- One of three equal leaves, stacked, that separate high-purity gas from the room and close a valve.
- Datum: the ledge under the rim, in a 27 mm recess. Inside 25 mm diameter the leaves are free.
- Clamp: a ring between 25 and 26 mm diameter presses the rims with about 9 kN.
- Piston: 13.9 mm across, crowned to a 40 mm radius, pushes from the room's side. The middle of the stack's underside stands 0.55 mm above the datum when open, and 0.2 mm below it on the seat when shut.
- Nothing pulls the leaves up. They must lift off the seat by themselves with the line under vacuum, which holds them down with up to 0.1 x 491 mm² = 49 N.
- Pressure: 10 bar in use, 35 bar to survive.
- Nitrogen, argon, helium and clean air, all dry; helium leak at most 1e-9 mbar l/s.
- 1,200 a year.

Since nothing pulls the leaves open, each must be its own spring. It is pressed from hard-rolled 301 strip, with a yield of at least 1,100 MPa; these dry gases don't attack it.

- **Dome:** 0.6 mm high when free, over the 25 mm opening. The open valve's piston holds it at 0.55 mm, so it is lightly loaded from the start. Shutting carries it through flat to 0.2 mm below the rim.
- **Thickness:** 0.15 mm. One leaf as thick as all three would see three times the bending stress over the same travel.
- **Spring-back:** the three together are estimated to push back with 62 N when shut, against the vacuum's 49 N. This is to be tested, as is the estimated 800 MPa at 35 bar.
- **Rim:** flat and 0.95 mm wide, so the whole clamping ring lands on it. At 26.9 mm across, it drops into the recess with 0.1 mm of play.

There is no hole anywhere, so the only joint to the room is the clamped rim.

CAD program (OpenSCAD, mm):

```openscad
// Valve diaphragm large.

$fn = 96;

chamber = 25;
diaphragm = 27;
stroke = 0.75;
sag = 0.2;
foil = 0.15;
preload = 0.05;
play = 0.1;
arc_steps = 24;

r = chamber / 2;
rim = (diaphragm - play) / 2;

// How high a free leaf stands in its middle.
dome = stroke - sag + preload;
dome_r = (r ^ 2 + dome ^ 2) / (2 * dome);

// The domed underside from the middle out to the flat rim, as [radius, z].
leaf = [for (i = [0 : arc_steps])
    let (x = r * i / arc_steps)
    [x, dome - dome_r + sqrt(dome_r ^ 2 - x ^ 2)]];

rotate_extrude()
    polygon(concat(
        leaf,
        [[rim, 0], [rim, foil]],
        [for (i = [arc_steps : -1 : 0]) leaf[i] + [0, foil]]
    ));
```
